To balance a camera cradle about its tilt axis we need compact weights at the rear. Thirty a year, three per cradle, all alike.

Each one must:
- weigh at least 0.5 kg, with its centre 112 mm behind the tilt axis;
- sit flat on an 8 mm anodised aluminium plate with two M5 threads, 36 mm apart;
- stay within 80 × 60 mm on the plate, and stand no more than 20 mm off it, screws included, because the camera and a cloth cover are close;
- hold at any angle, with sudden stops;
- survive rain without care.

Half a kilogram in 80 × 60 × 20 mm rules out aluminium, which would reach only about 0.26 kg. Steel would do but needs plating against rain. Brass is denser, doesn't rust and mills easily, so it needs no finish. In the wet it would eat into bare aluminium, so it relies on the plate's anodising and on threadlocker in the M5 threads, which also keeps the screws from shaking loose.

The block is 72 × 57 × 16 mm and weighs 64.16 cm³ × 8.5 = 545 g. At 112 mm it gives 0.545 × 9.81 × 0.112 = 0.60 Nm.

Two M5 screws sit in 9 mm counterbores, 7 mm deep, so the heads stay below the face. That leaves 9 mm under each head, and a 16 mm screw then reaches 7 mm into the plate without coming out behind. The upright corners are rounded to 2 mm for the cloth. The edges round the outer face lie nearest to it and would chafe it if left sharp, so they have a 1 mm chamfer, which costs about 1 g.

The part in build123d (millimetres):

```python
"""Counterweight. Its origin lies on the plate, midway between the screws and 112 mm behind the tilt axis; Z points away from the plate."""

from build123d import *

CLEAR = {2: 2.4, 2.5: 2.7, 3: 3.4, 4: 4.5, 5: 5.5, 6: 6.6, 8: 9}
WEIGHT = (72, 57, 16)
WEIGHT_SCREW = 18
WEIGHT_GRIP = 9
HANGING = (Align.CENTER, Align.CENTER, Align.MAX)


def hole(places, d, depth):
    with Locations(*places):
        Cylinder(d / 2, depth, align=HANGING, mode=Mode.SUBTRACT)


def slab(xs, ys, zs, radius, mode=Mode.ADD):
    """A pad or pocket with rounded corners."""
    with BuildSketch(Plane.XY.offset(zs[0]), mode=Mode.PRIVATE) as outline:
        with Locations((sum(xs) / 2, sum(ys) / 2)):
            RectangleRounded(xs[1] - xs[0], ys[1] - ys[0], radius)
    extrude(outline.sketch, zs[1] - zs[0], mode=mode)


def both(size):
    return (-size / 2, size / 2)


long, high, thick = WEIGHT
screws = [(y, 0, thick) for y in both(2 * WEIGHT_SCREW)]
with BuildPart() as part:
    slab(both(long), both(high), (0, thick), 2)
    chamfer(edges().group_by(Axis.Z)[-1], 1)  # the cloth cover lies close to the outer face
    hole(screws, CLEAR[5], thick)
    hole(screws, 9, thick - WEIGHT_GRIP)

result = part.part
```
